A welding table ships with its legs off. This part ends each leg at the top and makes the joint to the deck; 1,200 are needed a year. All positions are from the leg's axis.

- Above is a flat milled seat that reaches 70 mm towards the table's middle and 85 mm outward. It has four M12 threads, 12 mm deep, on a 104 mm square.
- Below is the leg: square tube 80 x 80 mm with 6 mm corner radii, joined by a 3 mm weld bead all round. Its lower end is plugged while the leg is heated for coating.
- Knees and clamps pass beside the leg, so nothing should stick out below.
- Load: 5.8 kN downward. A 500 N side push may act at the foot, 770 mm below the seat.
- The joint must stay tight and can be undone from below.

A 140 mm square, 10 mm thick, fills the seat to its inner edges and spreads well beyond the tube. It is laser cut from 12 mm S355, which leaves 2 mm to face it square to the tube after welding. The bolted face stays free of paint, so the joint does not settle.

Four 13.5 mm holes are countersunk from below to 26.9 mm, so M12 countersunk heads end flush. The 104 mm square leaves 6 mm between each countersink and the tube's corner, which clears the weld bead, and 4.6 mm to the plate's edges. The side push makes 385 Nm at the joint, or about 385,000 / (2 x 104) = 1.9 kN a screw. An M12 screw tightened to 70 Nm clamps with about 29 kN, so the joint stays closed.

A 12 mm hole in the middle lets hot air out of the tube during coating.

The part in FreeCAD (millimetres):

```python
"""Head plate."""

import FreeCAD as App
import Part
from FreeCAD import Vector

PLATE = 10
HEAD = 140
HEAD_R = 10
VENT = 12
SCREW_D = 12
SCREW_HEAD_D = 2.24 * SCREW_D
SCREW_HOLE = 13.5
SCREW_SQUARE = 104
SCREWS = [(x * SCREW_SQUARE / 2, y * SCREW_SQUARE / 2) for x in (-1, 1) for y in (-1, 1)]

plate = Part.makeBox(HEAD, HEAD, PLATE, Vector(-HEAD / 2, -HEAD / 2, 0))
corners = [e for e in plate.Edges if e.BoundBox.ZLength > PLATE / 2]
plate = plate.makeFillet(HEAD_R, corners)

plate = plate.cut(Part.makeCylinder(VENT / 2, PLATE + 2, Vector(0, 0, -1)))

# 90 degree countersinks, open at the underside
for x, y in SCREWS:
    plate = plate.cut(Part.makeCylinder(SCREW_HOLE / 2, PLATE + 2, Vector(x, y, -1)))
    plate = plate.cut(Part.makeCone(SCREW_HEAD_D / 2, 0, SCREW_HEAD_D / 2, Vector(x, y, 0)))

result = plate
Part.show(result)
```
